The operator's touch monitor is mounted in a shallow sheet-metal box on the front of the machine. Design the box's front plate. The sides and back will be made to follow its outline.

The monitor needs a cut-out of 386 x 298. Its bezel, 406 x 318, rests on the front, and a clamp frame of 400 x 312 pulls it tight from behind. It weighs 4.5 kg. Round the monitor's centre the machine's front has room for a box 590 wide and 390 high. The sides are bent from 1.9 mm sheet, and their outside radius at the corners is 12; they meet the plate's back.

Operators lean on it and brush past it, so no sharp corners. It is seen all day and must match the white front. One per machine, 30 machines a year.

This is a flat blank, so laser cutting gives it its whole outline in one step and no tool has to be paid for. I use DC01 of 1.9 mm, as thick as the side band: equal sheets weld with little distortion, and the steel takes paint well.

The plate is 522 x 354, inside the room given. That leaves a border of 28 above and below the cut-out and 68 at the sides. The clamp frame takes 7 of it all round, so even at the narrow edges there are 19 left between clamp and band for fingers and tools.

The outer corners have a radius of 12, to run flush with the bent band. The laser leaves the front rim square and sharp where arms rest on it, so it is rounded to 0.5 all round. This is done once the plate is welded on, before the box is painted, and leaves 1.4 of the plate's edge between the rounding and the band. The cut-out's own corners stay square, as the bezel overlaps them by 10 and hides them. There are no screw holes: the clamp holds the monitor, and the weld holds the plate.

The part in FreeCAD (millimetres):

```python
"""Console face."""

import FreeCAD as App
import Part
from FreeCAD import Vector

SHEET = 1.9

CONSOLE = (522, 354, 100)
CONSOLE_R = 12
RIM_R = 0.5  # front rim, rounded after welding and before painting
MONITOR_CUT = (386, 298)

face = Part.makeBox(CONSOLE[0], CONSOLE[1], SHEET, Vector(-CONSOLE[0] / 2, -CONSOLE[1] / 2, -SHEET))
corners = [e for e in face.Edges if e.BoundBox.ZLength > SHEET / 2]
face = face.makeFillet(CONSOLE_R, corners)
rim = [e for e in face.Edges if e.BoundBox.ZMin > -SHEET / 2]
face = face.makeFillet(RIM_R, rim)

opening = Part.makeBox(MONITOR_CUT[0], MONITOR_CUT[1], SHEET, Vector(-MONITOR_CUT[0] / 2, -MONITOR_CUT[1] / 2, -SHEET))

result = face.cut(opening)
Part.show(result)
```
